Design the see-through tube of a throwaway 50 mL dispensing syringe, 500,000 a year, marked every 10 mL, for water and ethanol at 4 to 40 °C and 0.5 bar, with a nozzle that enters an 8 mm opening by 35 mm. Measured down from the mouth, the piston's lip (36.005 to 36.19 mm free, to be squeezed 0.2 to 0.6 mm) rests at 61.3 mm and rises 50 mm, 1 mL per mm; its conical front, 30° from the cross plane, ends in a 5 mm flat at 73.6 mm, under 0.6 mL may stay behind, and a loose piston must resist 50 N. A holder bears on the mouth between 37.3 and 39.5 mm diameter and pulls up with 60 N through three ledges at 120°, 42.1 mm inside, 10 mm lead, tops 2.92 mm down at mid-grip (0.08 mm pinch), leaving 46.1 mm diameter and 50° per grip.

One millimetre must give 1 mL, so the bore is 35.7 mm and parallel: 0.5° of draft would change it by 0.87 mm over the stroke, more than the lip's squeeze. It must be held between 35.59 and 35.775 mm, which squeezes the lip by 0.23 to 0.6 mm. Injection-moulded clear polypropylene shows the liquid, and only the outside is drafted, from a 1.0 mm wall at the shoulder.

The inner cone copies the piston's front, so little stays behind except in the nozzle. That is 42 mm long and 6.4 mm across at the root, with a 1.4 mm outlet.

Three lugs, 45.5 mm across and 50° wide, have turned-down rims whose feet follow the ledges' helix, so they bear along most of their length. Two gussets carry each lug; one long and four short ribs stand between lugs. One lug has a 0.3 mm flat for the gate.

A 0.2 mm bead, 4.3 mm below the mouth, retains the piston and still strips from the core. Ticks are sunk 0.15 mm, at 10 mm pitch. The lugs' rims need a cavity that draws along the axis, where the ticks would catch, so a side slide forms them and draws back first.

The part in build123d (millimetres):

```python
"""Barrel. z runs up the axis from 0 at the outlet; the mouth is at MOUTH_Z."""

from math import pi, radians, tan
from build123d import *

ROOT_R = 0.5  # inside corners
BORE, WALL = 35.7, 1.0  # the bore has no draft: 1 mL a millimetre all along
BARREL_D, BARREL_DRAFT_ANGLE = BORE + 2 * WALL, 0.5  # at the shoulder; the outside widens toward the mouth
TIP_D, TIP_CHAMFER = 2.3, 3.0
OUTLET_D = 1.4
NOZZLE_END_D, NOZZLE_ROOT_D, NOZZLE_L = 3.7, 6.4, 42.0
NOZZLE_WALL = 0.7
SHOULDER_Z, SHOULDER_R, MOUTH_Z = 51.0, 1.0, 116.5
CONE_SLOPE = 2 * (SHOULDER_Z - NOZZLE_L) / (BARREL_D - NOZZLE_ROOT_D)
THROAT_D = NOZZLE_ROOT_D - 2 * NOZZLE_WALL
ZERO_Z = SHOULDER_Z + 0.7  # the inner cone meets the bore here, and the graduation begins
LEAD_IN, LEAD_IN_L = 0.4, 1.5
BEAD_Z, BEAD_H, BEAD_RISE, BEAD_L = 112.2, 0.2, 0.35, 2.0  # resists pull-out
FLANGE_D, FLANGE_T = 41.5, 1.4
FLANGE_Z = MOUTH_Z - FLANGE_T
LUGS, LUG_D, LUG_H, LUG_RIM, LUG_R, LUG_ARC, LUG_AT = 3, 45.5, 3.0, 1.2, 0.8, 50, -42
LUG_Z = MOUTH_Z - LUG_H  # the rim's foot at the lug's middle
GATE_FLAT = 0.3  # on one lug: keeps the gate's stub clear of the holder
RIB_T, GUSSET_D, GUSSET_L, GUSSET_AT, LONG_RIB_L = 0.8, 41.2, 11.0, 23.5, 9.5
SHORT_RIB_D, SHORT_RIB_L, SHORT_RIB_PITCH, RUN_OUT = 40.0, 4.0, 12, 0.05
CAPACITY_ML, TICKS = 50, 5
STROKE = round(CAPACITY_ML * 1000 / (pi * BORE**2 / 4), 1)
SCALE_AT, SCALE_DEPTH = -6, 0.15
TICK_W, TICK_ARC, LAST_TICK_ARC = 1.0, 8, 27
ENTRY_D = 48.2
LEDGE_T = 1.5
LEDGE_BEVEL = 0.4
LEAD = 10.0


def cone_z(d):
    """Height of the barrel's inner cone at diameter d."""
    return ZERO_Z - (BORE - d) / 2 * CONE_SLOPE


def outside_d(z):
    """Diameter of the barrel's outside at height z."""
    return BARREL_D + 2 * (z - SHOULDER_Z) * tan(radians(BARREL_DRAFT_ANGLE))


def radial(angle):
    """The plane through the axis at that angle: x is the radius, y the height."""
    return Plane(Rot(Z=angle) * Plane.XZ.location)


def corner(sketch, d, z):
    """The corner of a half section that lies at diameter d and height z."""
    return sketch.vertices().sort_by_distance((d / 2, z))[0]


def sector(inner_d, outer_d, z, height, start, arc):
    """Part of a ring, from the angle start on."""
    with BuildPart() as part:
        with BuildSketch(radial(start)), Locations((inner_d / 2, z)):
            Rectangle((outer_d - inner_d) / 2, height, align=Align.MIN)
        revolve(axis=Axis.Z, revolution_arc=arc)
    return part.part


def ramp(inner_d, z, start, end):
    """A helical shelf between two angles, bevelled below. At angle 0 its top lies at height z."""
    foot = z - LEDGE_T + LEAD * start / 360
    with BuildPart() as part:
        with BuildLine():
            Helix(LEAD, LEAD * (end - start) / 360, inner_d / 2, center=(0, 0, foot))
        with BuildSketch(Plane.XZ) as section:
            with Locations((inner_d / 2, foot)):
                Rectangle((ENTRY_D - inner_d) / 2, LEDGE_T, align=Align.MIN)
            chamfer(corner(section, inner_d, foot), LEDGE_BEVEL)
        sweep(is_frenet=True)
    return Rot(Z=start) * part.part


def lug():
    """A bayonet lug: its turned-down rim follows the holder's ledge."""
    with BuildPart() as part:
        add(sector(BARREL_D, LUG_D, FLANGE_Z, FLANGE_T, -LUG_ARC / 2, LUG_ARC))
        add(sector(LUG_D - 2 * LUG_RIM, LUG_D, LUG_Z - LEDGE_T / 2, LUG_H, -LUG_ARC / 2, LUG_ARC))
        add(ramp(FLANGE_D, LUG_Z, -LUG_ARC, LUG_ARC), mode=Mode.SUBTRACT)
        fillet(part.edges().filter_by(Axis.Z).group_by(Axis.X)[-1], LUG_R)
    return part.part


def gusset(angle, outer_d, length):
    """A rib under the flange that runs out into the barrel's wall."""
    root, foot = BARREL_D / 2, MOUTH_Z - length
    with BuildPart() as part:
        with BuildSketch(radial(angle)):
            Polygon((root, foot), (outside_d(foot) / 2 - RUN_OUT, foot), (outer_d / 2, FLANGE_Z), (root, FLANGE_Z), align=None)
        extrude(amount=RIB_T / 2, both=True)
        draft(part.faces().filter_by(radial(angle)), Plane.XY.offset(FLANGE_Z), -BARREL_DRAFT_ANGLE)
    return part.part


def barrel_inside():
    """Outlet, nozzle, cone, bore, bead and lead-in, as (radius, height)."""
    r = BORE / 2
    return [(OUTLET_D / 2, 0), (NOZZLE_END_D / 2 - NOZZLE_WALL, TIP_CHAMFER), (THROAT_D / 2, cone_z(THROAT_D)),
            (r, ZERO_Z), (r, BEAD_Z), (r - BEAD_H, BEAD_Z + BEAD_RISE), (r, BEAD_Z + BEAD_L),
            (r, MOUTH_Z - LEAD_IN_L), (r + LEAD_IN, MOUTH_Z)]


with BuildPart() as barrel:
    with BuildSketch(Plane.XZ) as section:
        Polygon((TIP_D / 2, 0), (NOZZLE_END_D / 2, TIP_CHAMFER), (NOZZLE_ROOT_D / 2, NOZZLE_L),
                (BARREL_D / 2, SHOULDER_Z), (outside_d(FLANGE_Z) / 2, FLANGE_Z), (FLANGE_D / 2, FLANGE_Z),
                (FLANGE_D / 2, MOUTH_Z), *reversed(barrel_inside()), align=None)
        fillet([corner(section, NOZZLE_ROOT_D, NOZZLE_L), corner(section, BARREL_D, SHOULDER_Z)], SHOULDER_R)
        fillet(corner(section, outside_d(FLANGE_Z), FLANGE_Z), ROOT_R)
    revolve(axis=Axis.Z)

    # Bayonet lugs, their gussets, and the ribs between them
    with PolarLocations(0, LUGS, LUG_AT):
        add(lug())
        add([gusset(side * GUSSET_AT, GUSSET_D, GUSSET_L) for side in (-1, 1)])
        add(gusset(180 / LUGS, GUSSET_D, LONG_RIB_L))
        add([gusset(180 / LUGS + k * SHORT_RIB_PITCH, SHORT_RIB_D, SHORT_RIB_L) for k in (-2, -1, 1, 2)])
    split(bisect_by=Plane.ZX.offset(LUG_D / 2 - GATE_FLAT), keep=Keep.BOTTOM)

    # Graduation: a tick for each 10 mL
    for k in range(1, TICKS + 1):
        z, arc = ZERO_Z + k * STROKE / TICKS, LAST_TICK_ARC if k == TICKS else TICK_ARC
        add(sector(outside_d(z) - 2 * SCALE_DEPTH, FLANGE_D, z - TICK_W / 2, TICK_W, SCALE_AT, arc), mode=Mode.SUBTRACT)

result = barrel.part
```
